Design the adjuster that sets how deeply a worm meshes with its wheel, from outside a closed outdoor housing.

- The housing wall is 12 mm thick, with a Ø8 hole. A 1 mm sealing ring, 8.7 × 14, lies on its outer face.
- Inside, the worm's carrier, of 6061-T6 aluminium, lies flat on the wall. It has a slot 7 wide, 8.4 long and 2.8 deep, centred on the hole, and an M4 thread on the same centre for locking.
- The carrier swings on a pivot 33.5 mm from the hole, along the slot. The worm's middle is 21 mm from the pivot, measured along the slot.
- The worm must move at least 0.2 mm each way, and be reset later as the teeth wear.
- A stalled drive pushes about 520 N across the slot.
- A sealing washer of Ø11 goes under the locking screw's head.
- Rain and hosing outside, grease inside; 200 a year.

A bush with an offset nose turns a spanner's movement into a fine shift and can be drawn out from outside. I turn it from 303 stainless, because its head stays in the weather, and mill the hexagon and nose.

The nose is offset by 0.35 mm. At the worm that becomes 0.35 × 21/33.5 = 0.22 mm each way. The slot's length absorbs the sideways part of the motion.

The shank is 7.97 mm for the 8 mm hole, and the nose 6.97 mm for the 7 mm slot. Even offset, the nose stays within the shank's outline, so the bush passes the wall. It enters the slot by 2.5 mm. The round nose meets the slot's flat side along a line, so 520 N gives a Hertz peak of about 1000 MPa. The aluminium yields there from about 500 MPa (1.8 × 276), and annealed 303 already from about 430 MPa (1.8 × 240), so a stall flattens the nose a little and can mark the slot. At three times the lower yield strength, 208 N/mm needs a width of 0.29 mm, which a 7 mm nose reaches at a depth of about 0.003 mm. The mesh hardly notices that, and it can be reset.

The 4.8 mm bore leaves the M4 screw 0.4 mm all round, more than the carrier's greatest shift. The shank's shoulder ends 0.3 mm short of the carrier, so the screw clamps carrier and head on the wall. The 12 mm hexagon presses on the inner part of the ring below it and gives the washer above a full seat.

CAD program (build123d, mm):

```python
"""Elevation eccentric."""

import math
from build123d import *

LEAD_IN = 0.5
DECK_T = 5
HALF_WIDTH = 81
PAD_Z = 69
ECCENTRIC_D, THROW, ECCENTRIC_BORE, ECCENTRIC_HEAD = 8, 0.35, 4.8, (12, 2)
NOSE_D = 7
NOSE_IN = 2.5
SET_PLAY = 0.03
STEP_GAP = 0.3
ECCENTRIC_SEAL = (14, 1, 8.7)
MESH_WALLS = (DECK_T, HALF_WIDTH - PAD_Z + ECCENTRIC_SEAL[1])  # from the carrier's foot to the heads


def corners(points):
    """A line of (diameter, z), with a corner broken where a third number gives the chamfer."""
    line = []
    for k, (d, z, *broken) in enumerate(points):
        for other in (points[k - 1], points[(k + 1) % len(points)]) if broken else ():
            run = math.hypot((other[0] - d) / 2, other[1] - z)
            line.append((d + (other[0] - d) * broken[0] / run, z + (other[1] - z) * broken[0] / run))
        if not broken:
            line.append((d, z))
    return line


def half_section(points):
    with BuildSketch(Plane.XZ) as section:
        with BuildLine():
            Polyline(*[(d / 2, z) for d, z in corners(points)], close=True)
        make_face()
    return section.sketch


def hexagon(flats):
    with BuildSketch() as shape:
        RegularPolygon(flats / 2, 6, major_radius=False)
    return shape.sketch


def nose_outline():
    with BuildSketch() as nose:
        with Locations((THROW, 0)):
            Circle((NOSE_D - SET_PLAY) / 2)
    return nose.sketch


def eccentric_line(wall):
    """As turned; z = 0 lies under the head."""
    (flats, high), shank, end = ECCENTRIC_HEAD, ECCENTRIC_D - SET_PLAY, -wall - NOSE_IN
    return [(ECCENTRIC_BORE, end), (shank, end, LEAD_IN), (shank, 0), (flats + 1.5, 0), (flats + 1.5, high), (ECCENTRIC_BORE, high)]


wall = MESH_WALLS[1]

with BuildPart() as bush:
    revolve(half_section(eccentric_line(wall)), Axis.Z)
    extrude(hexagon(ECCENTRIC_HEAD[0]), 2 * wall, both=True, mode=Mode.INTERSECT)
    with BuildSketch(Plane.XY.offset(STEP_GAP - wall)):
        Circle(ECCENTRIC_D)
        add(nose_outline(), mode=Mode.SUBTRACT)
    extrude(amount=-wall, mode=Mode.SUBTRACT)

result = bush.part
```
